Three spur gears run in grease at the back of a driven tool holder. This part closes their room and comes off at each overhaul. Positions are (x, z) on the housing's rear face, from the middle of its bottom edge.

- Housing face: 110 wide up to z 38, tapering to 96 at z 70, then a middle 42 wide up to z 101.
- Gears: 42 over the tips, at (±27, 26) and (0, 54.1). Teeth stand 8.5 out of the face, shaft ends 8.8.
- Tapped M4 holes, 8.5 deep: (±49, 6), (0, 8), (±43, 60), (±14, 80).
- A gasket, 0.4 thick when squeezed, lies between.
- Outside: chips and water-based coolant. No screw head may stand proud.
- 240 a year.

A flat lid would foul the gears, so the cover is a plate with a pocket. It is milled from 42CrMo4, since 240 a year does not justify a die.

The plate is 12 thick and the pocket 9.3 deep. With the gasket, the shaft ends clear its floor by 9.3 + 0.4 − 8.8 = 0.9 mm, and 2.7 mm of steel stays behind them. The pocket follows the gears at a radius of 22.5 round the spindles, 1.5 outside the tips, which leaves a rim for the gasket, 3.5 wide at the bottom edge and 2.1 at the inner corners of the outline. Its rounded corners suit an end mill.

Each M4 head sinks in a counterbore 7.5 wide and 5.5 deep. The 6.5 mm left under it lets an M4 x 12 screw reach 12 − 6.5 − 0.4 = 5.1 mm into the housing. The outline follows the housing up to z 89, where the outer top edge has a 5 mm chamfer.

The model, in FreeCAD:

```python
"""Rear cover. The brief's heights z run along y here; z = 0 is the outer face, +z points to the housing."""

from math import sqrt

import FreeCAD as App
import Part
from FreeCAD import Vector

HALF_WIDTH, KNEE_Z = 55, 38
SHOULDER_X, SHOULDER_Z = 48, 70
LOBE_X = 21
COVER_T, COVER_Z, COVER_CHAMFER = 12, 89, 5
COVER_POCKET, COVER_SINK = 9.3, 5.5
COVER_SCREWS = [(-49, 6), (0, 8), (49, 6), (43, 60), (14, 80), (-14, 80), (-43, 60)]  # x, y
SPINDLE_X, SPINDLE_Z = 27, 26
CLEAR = {4: (4.5, 7.5), 5: (5.5, 9.5)}  # thread: clearance hole, counterbore
MODULE = 1.5
TEETH = 26
LAY_Z = SPINDLE_Z + sqrt((MODULE * TEETH) ** 2 - SPINDLE_X**2)
ROOM_R, ROOM_LAY_R, ROOM_MIDDLE, ROOM_MIDDLE_Z = 22.5, 24.2, (72, 43, 9.5), 40


def bore(x, y, d, depth):
    return Part.makeCylinder(d / 2, depth, Vector(x, y, 0))


def outline(top):
    """Housing and cover from the front: sloped shoulders and a raised middle."""
    half = [(HALF_WIDTH, 0), (HALF_WIDTH, KNEE_Z), (SHOULDER_X, SHOULDER_Z), (LOBE_X, SHOULDER_Z), (LOBE_X, top)]
    points = half + [(-x, z) for x, z in reversed(half)]
    return Part.Face(Part.makePolygon([Vector(x, z, 0) for x, z in points + points[:1]]))


def gear_room():
    """The room for the spur gears and their grease"""
    floor = COVER_T - COVER_POCKET
    spindle = Part.makeCylinder(ROOM_R, COVER_POCKET, Vector(-SPINDLE_X, SPINDLE_Z, floor))
    lay = Part.makeCylinder(ROOM_LAY_R, COVER_POCKET, Vector(0, LAY_Z, floor))
    width, height, radius = ROOM_MIDDLE
    middle = Part.makeBox(width, height, COVER_POCKET, Vector(-width / 2, ROOM_MIDDLE_Z - height / 2, floor))
    middle = middle.makeFillet(radius, [e for e in middle.Edges if e.BoundBox.ZLength > 1])
    other_spindle = spindle.mirror(Vector(0, 0, 0), Vector(1, 0, 0))
    return middle.multiFuse([spindle, other_spindle, lay]).removeSplitter()


cover = outline(COVER_Z).extrude(Vector(0, 0, COVER_T))
top_edge = [e for e in cover.Edges if (e.CenterOfMass - Vector(0, COVER_Z, 0)).Length < 0.001]
cover = cover.makeChamfer(COVER_CHAMFER, top_edge)
cover = cover.cut(gear_room())
for x, y in COVER_SCREWS:
    cover = cover.cut(bore(x, y, CLEAR[4][0], COVER_T))
    cover = cover.cut(bore(x, y, CLEAR[4][1], COVER_SINK))

result = cover.removeSplitter()
Part.show(result)
```
